Design the cover for a robot vacuum's dust bin. People take the bin out, open it over the rubbish with one thumb, and shut it again, without tools. 100,000 a year.

Datum: the cleaner's centre on the floor, x forward. The bin's rim is at z = 58.4, with walls 1.4 mm thick. Its main part spans x = -9 to 44 and y = ±49, corner radius 9; a narrower part goes back to x = -67, y = ±30, corner radius 12. Each end, at x = 17.5, has a lip 10 mm wide that stands out to y = ±49.75 at the rim and, with 1° of draft, to ±49.58 at its lower edge, z = 48.6.

The cleaner's lid presses down at z = 59.8 with about 4 N. Beside the lips there is finger room out to y = ±69 and down to z = 45. Behind the bin there is free space to x = -80 above z = 57.5.

The lid leaves exactly 1.4 mm over the rim, so the cover is a flat ABS plate of that thickness. A skirt 2.5 mm deep slips inside the bin's wall with 0.05 mm of play; it centres the cover and makes the air's path into the bin a crooked one.

A hook at each end hangs outside the bin and catches under its lip. It is 8 mm wide, 1.1 thick and about 10 long. Passing the lip bends it by 0.7 mm, a strain of at most 1.5 x 1.1 x 0.7 / 10.3² = 1.1 %, which ABS stands many times. The fingers that lift the bin press the hooks inward, so it doesn't open as it is carried.

The barbs' backs slope, so a thumb under the tab at the rear lets them slide off. The tab is 20 mm wide and stands out 6.

A slot in the plate above each barb lets the mould reach it from above, so no slides are needed.

CAD program (FreeCAD, mm):

```python
"""Bin cover. Its skirt slips into the bin's rim, and a hook at each end holds it with 5 to 10 N; the fingers that lift the bin press the hooks shut. The barbs' backs slope, so 5 N under the tab open it, at no more than 1.1 % of strain."""

import math
import FreeCAD as App
import Part
from FreeCAD import Vector

DRAFT = 1
BIN_X = (-9, 44)
BIN_Y = 49
BIN_R = 9
BIN_TOP = 58.4
BIN_WALL = 1.4
SHELF_X = -67
SHELF_Y = 30
SHELF_R = 12
HOOK_W, HOOK_Z, EAR_OUT, THUMB_TAB = 8, 48.5, 3.2, (6, 20)  # the cover's hooks, which hang in the finger scoops, its ears over them, and its tab at the back


def panel(x0, x1, y0, y1, r, z):
    """A rectangle with corners of radius r."""
    if not r:
        return Part.makePolygon([Vector(x0, y0, z), Vector(x1, y0, z), Vector(x1, y1, z), Vector(x0, y1, z), Vector(x0, y0, z)])
    centres = [(x1 - r, y1 - r), (x0 + r, y1 - r), (x0 + r, y0 + r), (x1 - r, y0 + r)]
    arcs = [Part.makeCircle(r, Vector(x, y, z), Vector(0, 0, 1), 90 * i, 90 * i + 90) for i, (x, y) in enumerate(centres)]
    edges = []
    for arc, following in zip(arcs, arcs[1:] + arcs[:1]):
        edges += [arc, Part.makeLine(arc.Vertexes[-1].Point, following.Vertexes[0].Point)]
    return Part.Wire(edges)


def drafted(sizes, z0, z1, draft=DRAFT):
    """A panel of these sizes at z0, extruded to z1 and narrowing on the way."""
    x0, x1, y0, y1, r = sizes
    start = panel(x0, x1, y0, y1, r, z0)
    if not draft:
        return Part.Face(start).extrude(Vector(0, 0, z1 - z0))
    d = abs(z1 - z0) * math.tan(math.radians(draft))
    end = panel(x0 + d, x1 - d, y0 + d, y1 - d, r - d, z1)
    return Part.makeLoft([start, end], True, True)


def block(x0, x1, y0, y1, z0, z1, r=0):
    """A rectangular pad or pocket of these sizes at z0."""
    return drafted((x0, x1, y0, y1, r), z0, z1, 0)


def across(corners, width):
    """A side outline (y, z), extruded evenly to both sides of the YZ plane."""
    points = [Vector(-width / 2, u, v) for u, v in corners]
    return Part.Face(Part.makePolygon(points + points[:1])).extrude(Vector(width, 0, 0))


def bin_panel(inset):
    return BIN_X[0] + inset, BIN_X[1] - inset, -BIN_Y + inset, BIN_Y - inset, BIN_R - inset


def shelf_panel(inset):
    return SHELF_X + inset, BIN_X[0] + 20, -SHELF_Y + inset, SHELF_Y - inset, SHELF_R - inset


top, y = BIN_TOP + BIN_WALL, BIN_Y
hook = [(y + 1, BIN_TOP), (y + 2.1, BIN_TOP), (y + 1.88, HOOK_Z - 2.5), (y + 1, HOOK_Z - 2.5), (y + 0.05, HOOK_Z - 0.8), (y + 0.05, HOOK_Z - 0.3), (y + 0.85, HOOK_Z + 0.25)]

bin_skirt, shelf_skirt = [drafted(shape(BIN_WALL + 0.05), BIN_TOP, BIN_TOP - 2.5) for shape in (bin_panel, shelf_panel)]
cover = bin_skirt.fuse(shelf_skirt).removeSplitter()
for shape in (bin_panel, shelf_panel):
    cover = cover.cut(drafted(shape(BIN_WALL + 1.35), BIN_TOP - 2.5, BIN_TOP))

plate = drafted(bin_panel(0), BIN_TOP, top, 0).fuse(drafted(shelf_panel(0), BIN_TOP, top, 0))
plate = plate.fuse(block(SHELF_X - THUMB_TAB[0], SHELF_X + 6, -THUMB_TAB[1] / 2, THUMB_TAB[1] / 2, BIN_TOP, top, 4))
cover = cover.fuse(plate.removeSplitter()).removeSplitter()

ear = block(-HOOK_W / 2 - 3, HOOK_W / 2 + 3, y - 4, y + EAR_OUT, BIN_TOP, top, 2)
slot = block(-HOOK_W / 2, HOOK_W / 2, y - 0.05, y + 1, BIN_TOP, top)  # the mould reaches the barb through here
barb = across(hook, HOOK_W)
for angle in (0, 180):
    place = App.Placement(Vector(sum(BIN_X) / 2, 0, 0), App.Rotation(Vector(0, 0, 1), angle)).toMatrix()
    cover = cover.fuse(ear.transformed(place)).removeSplitter()
    cover = cover.cut(slot.transformed(place))
    cover = cover.fuse(barb.transformed(place)).removeSplitter()

result = cover
Part.show(result)
```
